This bracket carries a folding drone arm on the right side beam. We need 2,000 a year. The same piece, turned over, serves the rear.

Datum: centre of a 25 mm lead hole in the beam's flat outer face, 60 mm high.
- Beam holes: four for M6 at ±26 along and ±14 up; two 8.1 mm dowel holes at ±26 along.
- Pivot: a 10 mm shoulder bolt, its shoulder 70 mm long, then 13 mm of M8 thread for a washer and nut. Its middle is 33 out, 2 aft, 9.5 down; its axis runs 0.22 out, 0.26 aft, 0.94 up.
- Arm root: 59.3 mm wide over its bushes, and 59.2 mm over two pads, one on each side, 14 mm across. With the arm open they lie 38.5 mm along it and 16 mm from the pivot's axis, toward the stops. Open, it points level, 50° off the nose. It stops on faces 40 to 48 mm along the arm, 40 mm from the pivot's axis square to the arm, on the side away from the folding, and 18 mm either side of its middle. It folds aft by 126°.
- Latch lever: 36 mm wide, on a 6 x 50 pin parallel to the pivot, at 38 out, 68 forward, 9 up.

Loads: 370 N upward, 850 mm out along the arm; 1.9 kN on the latch pin. Spray and dust get in.

A leaning pivot, a flat base and two latch ears in one piece mean a casting. At 2,000 a year a die pays, so it is die cast in A380 and painted. Fits, holes and bearing faces are machined afterwards.

Two cheeks straddle the root. Their inner faces are milled 59.4 mm apart, which leaves the bushes 0.1 mm of end play until the bolt is tightened. Spot faces outside leave 5.35 mm of cheek and 70.1 mm overall for the bolt; its nut draws the cheeks in by 0.1 mm, onto the 70 mm shoulder, and so takes up that play. The lift's moment across the pivot is 370 x 0.85 x cos 20° = 296 N m. Over 65 mm between cheeks that is 4.6 kN, or 85 MPa on 10 x 5.35 mm, before the latch's share.

The base is 8 mm thick, tapped M6, with two holes reamed for pressed dowels that take the twist. Two lands, 7 mm wide, stop the open arm beside the cheeks, where the metal is stiff. The latch ears are nearly 7 mm thick, and a rib joins each to the base. The lead hole goes straight through into the open yoke, which also drains.

CAD program (CadQuery, mm):

```python
"""Right seat. The origin is the middle of the pivot, not the lead hole: X runs along the open arm, Y toward the folded one, and Z along the pivot, downward at the front.
It is drawn as the left seat, from places on the aircraft's left side, and mirrored at the end."""

import math
import cadquery as cq

DRAFT = 1
CAST_DRAFT = 1.5
YOKE_DRAFT = 0.6
SIDES = (1, -1)  # signs of z, for the two cheeks and ears
FRAME_Z = 568
BEAM_OUT = 196
SEAT_DOWELS = (-26, 26)
DOWEL_D = 8
SEAT_Y = 286
LEAD_HOLE = 25
SEAT_BOLTS = [(dy, dz) for dy in (-26, 26) for dz in (-14, 14)]
PIVOT = (229, -284, 558.5)
SPREAD = 50
LEAN = 20
SEAT_END, SEAT_LIP, SEAT_GAP, SEAT_OUT, SEAT_STOP, SEAT_BACK = 48, 12, 28.9, 35.3, -41, -47
SEAT_FLANGE, SEAT_BASE, SEAT_L, SEAT_H, SPOT_Z = 6.5, 8, 72, 64, 35.05
STRAP_W, STRAP_H = 22, 1
CHEEK_Z, CHEEK_MILL, CHEEK_CUTS = 29.7, 16, [(-9.5, -10.5), (24, -25.5)]  # the cheeks' milled inner faces, and the x and y that each pass reaches
STOP_Z = 18
STOP_W = 7
STOP_RISE = 1.4
PIVOT_D = 10
LEVER_AT = (49, -54)
LEVER_HALF = 18
EAR_OUT = 25
EYE_R = 7.2
AXLE_D = 6


def slope(degrees):
    return math.tan(math.radians(degrees))


HINGE = (
    cq.Location(cq.Vector(*PIVOT))
    * cq.Location(cq.Vector(0, 0, 0), cq.Vector(0, 0, 1), SPREAD - 90)
    * cq.Location(cq.Vector(0, 0, 0), cq.Vector(1, 0, 0), -LEAN)
)
ON_BEAM = cq.Plane(
    HINGE.inverse
    * cq.Location(cq.Plane(cq.Vector(BEAM_OUT, -SEAT_Y, FRAME_Z), cq.Vector(0, 1, 0), cq.Vector(1, 0, 0)))
)  # the beam's face, seen from the seat


def outline(points):
    """A polygon as a sketch; a third number at a corner is its radius."""
    corners = [cq.Vector(p[0], p[1], 0) for p in points]
    shape = cq.Sketch().face(cq.Wire.makePolygon(corners, close=True))
    for x, y, r in (p for p in points if len(p) == 3):
        shape = shape.reset().vertices(cq.selectors.NearestToPointSelector((x, y, 0))).fillet(r)
    return shape.reset()


def beyond(origin, normal):
    """All the space in front of a plane."""
    plane = cq.Plane(cq.Vector(origin), None, cq.Vector(normal))
    return cq.Workplane(plane).rect(600, 600).extrude(300)


def yoke(y0, y1, half, r, taper):
    """A U section along X, with these sizes at the pivot."""
    sections = []
    for x in (-90, SEAT_END):
        grow = x * slope(taper)
        section = outline([(y0 - grow, -half - grow, r + grow), (y1 + grow, -half - grow), (y1 + grow, half + grow), (y0 - grow, half + grow, r + grow)])
        sections.append(section.moved(cq.Location(cq.Vector(0, 0, x))))
    return cq.Workplane("YZ").placeSketch(*sections).loft(ruled=True)


def ear_slab(side, s, outer=EAR_OUT):
    slab = cq.Workplane("XY").placeSketch(outline(side)).extrude(30, both=True)
    for z, out in ((LEVER_HALF + 0.3, -1), (outer, 1)):
        slab = slab.cut(beyond((*LEVER_AT, s * z), (slope(0.7), 0, s * out)))
    return slab


def ear_rib(s):
    """The crest of the rib that runs from the beam to a lever's ear."""
    y = SEAT_BACK - 1.2
    height = ON_BEAM.toLocalCoords(cq.Vector(0, y, s * LEVER_HALF)).z
    foot = (-(height + 3) / ON_BEAM.zDir.x, y)
    return [foot, (16, SEAT_BACK - 1.8), (LEVER_AT[0] - 1, LEVER_AT[1] - EYE_R - 0.2)]


def ear_shadow(s):
    x, y = LEVER_AT
    return ear_slab([*ear_rib(s), (x - 1, y - 9), (-30, y - 13), (-30, SEAT_BACK)], s)


def seat_blank():
    x, y = LEVER_AT
    seat_side = beyond(ON_BEAM.origin, ON_BEAM.zDir)

    profile = outline([(-95, -60), (SEAT_END, -60), (SEAT_END, 4), (SEAT_END - 12, 16), (-95, 16)])
    seat = yoke(SEAT_BACK, SEAT_LIP + 1, SEAT_OUT, 19, -YOKE_DRAFT).intersect(
        cq.Workplane("XY").placeSketch(profile).extrude(40, both=True)
    )

    strap = (
        cq.Workplane("XY", origin=(0, 0, SEAT_OUT - 2))
        .placeSketch(outline([(-70, -STRAP_W / 2 - 6), (STRAP_W / 2, -STRAP_W / 2, 10), (STRAP_W / 2, STRAP_W / 2, 10), (-70, STRAP_W / 2 + 1.5)]))
        .extrude(8, taper=5)
        .cut(beyond((0, 0, SEAT_OUT + STRAP_H), (slope(YOKE_DRAFT), 0, 1)))
    )
    seat = seat.union(strap).union(strap.mirror("XY"))

    gap = yoke(SEAT_STOP, 30, SEAT_GAP, 13.5, YOKE_DRAFT)
    seat = seat.cut(gap.intersect(beyond(ON_BEAM.toWorldCoords((0, 0, SEAT_BASE)), ON_BEAM.zDir)))

    # Where root and seat meet; it faces the arm, and has the draft of both dies.
    low, high = STOP_Z - STOP_W / 2, STOP_Z + STOP_W / 2
    land = (
        cq.Workplane("YZ", origin=(-30, 0, 0))
        .placeSketch(outline([(SEAT_STOP - 2, 1), (SEAT_STOP + 5, 1), (SEAT_STOP + 5, high + 6), (SEAT_STOP - 2, high)]))
        .extrude(SEAT_END + 30)
        .cut(beyond((0, SEAT_STOP + STOP_RISE, STOP_Z), (slope(YOKE_DRAFT), 1, -slope(CAST_DRAFT))))
        .cut(beyond((0, SEAT_STOP + STOP_RISE, low), (slope(DRAFT), 1, -1)))
    )
    seat = seat.union(land).union(land.mirror("XY")).intersect(seat_side)

    base = cq.Sketch().push([(SEAT_L / 4, 0)]).rect(1.5 * SEAT_L, SEAT_H).reset().vertices().fillet(4).reset()
    seat = seat.union(cq.Workplane(ON_BEAM).placeSketch(base).extrude(SEAT_FLANGE, taper=3))
    seat = seat.cut(beyond(ON_BEAM.toWorldCoords((SEAT_L / 2, 0, 0)), ON_BEAM.xDir))

    seat = seat.cut(ear_slab([(-30, SEAT_BACK - 2), (5, SEAT_BACK - 1), (5, y - 20), (-30, y - 20)], 1, 28))
    for s in SIDES:
        rib = ear_rib(s)
        ear = ear_slab([*rib, (x + EYE_R, y - EYE_R, 5.5), (x + EYE_R, y + 5, 3), (SEAT_END - 1, SEAT_BACK + 4), (rib[0][0], SEAT_BACK + 4)], s)
        seat = seat.union(ear).cut(ear_shadow(s))
    return seat.intersect(seat_side)


def milled_seat():
    r = CHEEK_MILL / 2
    seat = seat_blank()
    for x, y in CHEEK_CUTS:
        seat = seat.cut(
            cq.Workplane("XZ", origin=(0, y, 0))
            .pushPoints([(SEAT_END, CHEEK_Z - r), (SEAT_END, r - CHEEK_Z)])
            .slot2D(2 * (SEAT_END - x) + CHEEK_MILL, CHEEK_MILL)
            .extrude(-60)
        )
    return seat


def drilled_seat():
    beam = cq.Workplane(ON_BEAM)
    seat = (
        milled_seat()
        .cut(beam.circle(LEAD_HOLE / 2).extrude(SEAT_BASE + 1, combine=False))
        .cut(cq.Workplane(ON_BEAM).pushPoints(SEAT_BOLTS).circle(6 / 2).extrude(SEAT_BASE + 2))
        .cut(cq.Workplane(ON_BEAM).pushPoints([(dy, 0) for dy in SEAT_DOWELS]).circle((DOWEL_D - 0.02) / 2).extrude(SEAT_BASE + 0.5))
    )
    for s in SIDES:
        seat = seat.cut(cq.Workplane("XY", origin=(0, 0, s * SPOT_Z)).circle(18 / 2).extrude(s * 2))
    return (
        seat
        .cut(cq.Workplane("XY").circle(PIVOT_D / 2).extrude(SPOT_Z + 2, both=True))
        .cut(cq.Workplane("XY").pushPoints([LEVER_AT]).circle((AXLE_D - 0.02) / 2).extrude(EAR_OUT + 1, both=True))
    )


result = drilled_seat().mirror("XY")
```
